The door closes the cell bay in a toy robot's back. A child must not get it open without a tool.
- Datum: x from the middle plane, y back from the axle, z up from the floor.
- Opening in the 2 mm body wall, outer face y 37.35 at the middle plane, falling forward by 1° to each side (y 36.91 at x ±25): x ±25, z 15.7 to 60.2, with a round-ended lobe up to z 68.6. Above z 60.7 the wall curves forward at R21.
- Cells inside reach y 35.25. Their pull ribbon, 10 x 0.1, runs under them and back between them and the door; with both layers the largest cells fill the bay up to y 35.4.
- Bay rim at y 34.7, with two notches at x ±14: 6.6 wide, z 13.6 to 16.6, 1.8 deep.
- M2 threaded insert at x 0, z 64.6, face at y 33.6. The M2 x 5 screw has a 4 mm head and a retaining washer, 5 x 0.3, that keeps it on the door.
- Opened often; dropped with cells in. 50,000 a year.

One screw is quicker than two, so the lower edge hooks in and only the top is screwed. The door is ABS, injection moulded, like any cover that is handled and dropped.

The plate is 1.6 mm thick and lies 0.35 mm below the body's face in the middle. It does not follow the body's 1° draft, so it is flush at x ±20 and stands 0.08 mm proud at its sides. Its inner face at y 35.4 keeps the cells in; the largest ones, with the ribbon's two layers, just touch it and have nothing to spare. Any scatter in the mouldings then makes them press on the door, so the plate must be thinned from inside to 1.5 mm: its inner face at y 35.5 gives them 0.1 mm. The edge gap is 0.2 mm.

Two hooks, 6 mm wide, reach about 1.1 mm below the opening's edge, behind the wall, and lie in the bay's notches. They let the door tilt in.

At the top a 6.4 mm boss carries the screw. Its head sinks into a 4.4 mm recess on a 1 mm floor, and the boss ends at y 33.9, which leaves exactly the washer's 0.3 mm to the insert. The screw then has 3.7 mm of thread in the insert.

Three ridges, 16 mm long, give the thumb a grip.

The part in FreeCAD (millimetres):

```python
"""Battery door."""

import math
import FreeCAD as App
import Part
from FreeCAD import Vector

LOW_DRAFT = 0.6


def polar(r, angle, centre=(0, 0)):
    return centre[0] + r * math.cos(math.radians(angle)), centre[1] + r * math.sin(math.radians(angle))


def slope(angle):
    return math.tan(math.radians(angle))


BROW, BROW_R = (22, 41), 41.5
NAPE_R, NAPE_ANGLE = 21, 106
NAPE = polar(BROW_R - NAPE_R, NAPE_ANGLE, BROW)
BACK_Y = NAPE[0] + NAPE_R
CLEAR_D = 2.4
BAY_X = 24.9
BAY_Y1 = 34.7
DOOR_Z0, DOOR_Z1, DOOR_SCREW_Z, DOOR_HOOK_X, DOOR_SEAT_Y, DOOR_BOSS_Y = 15.7, 59.9, 64.6, 14, 34.9, 33.9
DOOR_FRONT, DOOR_BACK = 0.35, 1.95
DOOR_HEAD_D = 4


def post(a, b, d, draft=LOW_DRAFT):
    """A round boss or core from point a, where it is d across, narrowing to point b."""
    way = b - a
    if draft:
        return Part.makeCone(d / 2, d / 2 - way.Length * slope(draft), way.Length, a, way)
    return Part.makeCylinder(d / 2, way.Length, a, way)


def drawn(face, start, end):
    """Extrudes a flat shape in the XZ plane from y = start to y = end."""
    return face.translated(Vector(0, start, 0)).extrude(Vector(0, end - start, 0))


def belt(*rounds):
    """The outline drawn tight round (x, z, radius) circles, listed counter-clockwise."""
    def point(r, angle, centre):
        x, z = polar(r, angle, centre)
        return Vector(x, 0, z)

    pairs = list(zip(rounds, rounds[1:] + rounds[:1]))
    normals = [math.degrees(math.atan2(b[1] - a[1], b[0] - a[0]) - math.acos((a[2] - b[2]) / math.dist(a[:2], b[:2]))) for a, b in pairs]
    edges = []
    for k, (a, b) in enumerate(pairs):
        sweep_angle = (normals[k] - normals[k - 1]) % 360
        if a[2]:
            edges.append(Part.Arc(*(point(a[2], normals[k] - sweep_angle * t, a) for t in (1, 0.5, 0))).toShape())
        edges.append(Part.LineSegment(point(a[2], normals[k], a), point(b[2], normals[k], b)).toShape())
    return Part.Face(Part.Wire(edges))


def curved(shape, outer, inner):
    """A plate of this shape that follows the skin, between two insets."""
    def nape(inset, angle):
        return Vector(-30, *polar(NAPE_R - inset, angle, NAPE))

    foot_outer = Vector(-30, BACK_Y - outer, 0)
    foot_inner = Vector(-30, BACK_Y - inner, 0)
    section = Part.Wire([
        Part.LineSegment(foot_outer, nape(outer, 0)).toShape(),
        Part.Arc(nape(outer, 0), nape(outer, 30), nape(outer, 60)).toShape(),
        Part.LineSegment(nape(outer, 60), nape(inner, 60)).toShape(),
        Part.Arc(nape(inner, 60), nape(inner, 30), nape(inner, 0)).toShape(),
        Part.LineSegment(nape(inner, 0), foot_inner).toShape(),
        Part.LineSegment(foot_inner, foot_outer).toShape(),
    ])
    return shape.common(Part.Face(section).extrude(Vector(60, 0, 0)))


def door_outline(grow=0.0):
    """The two overlapping faces of the door: its panel and its screw tab."""
    r, x, fall = 1.5 + grow, BAY_X - 1.4, BAY_X * slope(LOW_DRAFT)
    low, high = DOOR_Z0 + 1.5 + fall, DOOR_Z1 - 1.5
    panel = belt((x, low, r), (x, high, r), (0, high + r + fall, 0), (-x, high, r), (-x, low, r), (0, low - r - fall, 0))
    tab = belt((0, DOOR_SCREW_Z, 4 + grow), (0, DOOR_Z1 - 4, 5.5 + grow))
    return panel, tab


back = (BAY_Y1 - 3, BACK_Y + 1)
panel, tab = door_outline(-0.2)
blank = drawn(panel, *back).fuse(drawn(tab, *back)).removeSplitter()
door = curved(blank, DOOR_FRONT, DOOR_BACK)

screw_mouth = Vector(0, BACK_Y, DOOR_SCREW_Z)
screw_seat = Vector(0, DOOR_SEAT_Y, DOOR_SCREW_Z)
screw_end = Vector(0, DOOR_BOSS_Y, DOOR_SCREW_Z)
door = door.fuse(post(Vector(0, DOOR_SEAT_Y + 0.6, DOOR_SCREW_Z), screw_end, DOOR_HEAD_D + 2.4))
door = door.cut(post(screw_mouth, screw_seat, DOOR_HEAD_D + 0.4, 0))
door = door.cut(post(screw_mouth, screw_end, CLEAR_D, 0))

details = []
for x in (-DOOR_HOOK_X, DOOR_HOOK_X):
    details.append(Part.makeBox(6, 1.8, 1.1, Vector(x - 3, BAY_Y1 - 0.8, DOOR_Z0 + 0.4)))
    details.append(Part.makeBox(6, 1.1, 2.5, Vector(x - 3, BAY_Y1 - 0.8, DOOR_Z0 - 1)))
for k in range(3):  # thumb ridges
    z = DOOR_Z1 - 6 - 2.5 * k
    ridge = belt((-7.5, z - 0.1, 0.5), (7.5, z - 0.1, 0.5), (7.5, z + 0.1, 0.5), (-7.5, z + 0.1, 0.5))
    details.append(drawn(ridge, BACK_Y - 0.5, BACK_Y + 0.1))

result = door.multiFuse(details).removeSplitter()
Part.show(result)
```
